Each of a toy robot's two track drives has three intermediate gears in a row, and one design must serve all three places. It turns freely on a fixed 2 mm steel pin. Distances along the pin are from the gear's middle, positive outboard.

- Room along the pin: -3.65 to +3.65 mm.
- Its neighbour in the row is a copy, 10 mm away and 3.6 mm further outboard; the reduction between them is 3:1.
- The last copy drives a 38-tooth wheel 12 mm away, with teeth from -2.8 to +0.2 mm and a profile shift of -0.3.
- The first copy is driven by a 20-tooth pinion 12.5 mm away, with teeth from +0.6 to +3.3 mm and a shift of +0.3.
- All teeth are module 0.5 at 20°.
- Worst load: 61 mN m on the 38-tooth wheel.
- Greased, in a closed case.
- 600,000 a year.

Ten millimetres between copies at module 0.5 makes 40 teeth, and 3:1 splits them into 30 and 10. Both sit on one moulded acetal piece that needs no separate bearing on its steel pin.

The small gear is the weak one. At the last wheel it carries 61 / 9.5 = 6.4 N over 3 mm of face. With a form factor of 0.2 that is 6.4 / (3 x 0.5 x 0.2) = 21 MPa, about a third of acetal's yield. A shift of +0.3 thickens its roots, and the large gear has -0.3 to keep the centres.

The pinion is 4 mm long and the wheel 2.5 mm, so every mesh has its full width despite the 3.6 mm steps. The hub stands 0.3 mm proud at each end and takes the thrust.

A 2.16 mm bore leaves 0.9 mm of wall under the pinion's teeth. The bore has a lead-in at the pinion end, which goes onto the pin first. The mould parts between the two gears.

The model, in CadQuery:

```python
"""Compound gear. About its middle, the wheel toward +z."""

import math
import cadquery as cq

LEAD_IN = 0.3
MODULE, SHIFT, BACKLASH = 0.5, 0.3, 0.1
WHEEL_TEETH = 30
PINION_TEETH = 10
WHEEL_FACE = 2.5
PINION_FACE = 4
THRUST = 0.3
GEAR_PIN = 2
GEAR_LONG = WHEEL_FACE + PINION_FACE + 2 * THRUST


def polar(r, angle):
    return r * math.cos(math.radians(angle)), r * math.sin(math.radians(angle))


def turned(*corners):
    """A profile of (radius, z), revolved."""
    return cq.Workplane("XZ").polyline(corners).close().revolve(360, (0, 0), (0, 1))


def gear_outline(teeth, module=MODULE, shift=0.0, backlash=BACKLASH):
    """Involute teeth of 20 degrees, one of them on +x."""
    pitch = module * teeth / 2
    base, tip, root = pitch * math.cos(math.radians(20)), pitch + module * (1 + shift), pitch - module * (1.25 - shift)
    involute = lambda r: math.tan(a := math.acos(min(base / r, 1))) - a
    thick = module * (math.pi / 2 + 2 * shift * math.tan(math.radians(20))) - backlash / 2
    half = lambda r: math.degrees(thick / 2 / pitch + involute(pitch) - involute(r))
    start = max(base, root)
    middle = (start + tip) / 2
    outline = cq.Workplane("XY").moveTo(*polar(root, -half(root)))
    for k in range(teeth):
        flank = lambda r, side: polar(r, 360 * k / teeth + side * half(r))
        if k > 0:
            outline = outline.lineTo(*flank(root, -1))
        if start > root:
            outline = outline.lineTo(*flank(start, -1))
        outline = (
            outline.threePointArc(flank(middle, -1), flank(tip, -1))
            .lineTo(*flank(tip, 1))
            .threePointArc(flank(middle, 1), flank(start, 1))
        )
        if start > root:
            outline = outline.lineTo(*flank(root, 1))
    return outline.close()


GEAR_PARTING = (PINION_FACE - WHEEL_FACE) / 2

wheel = gear_outline(WHEEL_TEETH, shift=-SHIFT).extrude(WHEEL_FACE).translate((0, 0, GEAR_PARTING))
pinion = gear_outline(PINION_TEETH, shift=SHIFT).extrude(PINION_FACE).translate((0, 0, GEAR_PARTING - PINION_FACE))
lead_in = turned((0, 0), (GEAR_PIN / 2 + LEAD_IN, 0), (GEAR_PIN / 2, LEAD_IN), (0, LEAD_IN))

result = (
    wheel.union(pinion)
    .union(cq.Workplane("XY").cylinder(GEAR_LONG, 2))
    .cut(cq.Workplane("XY").cylinder(GEAR_LONG, GEAR_PIN / 2 + 0.08))
    .cut(lead_in.translate((0, 0, -GEAR_LONG / 2)))
)
```
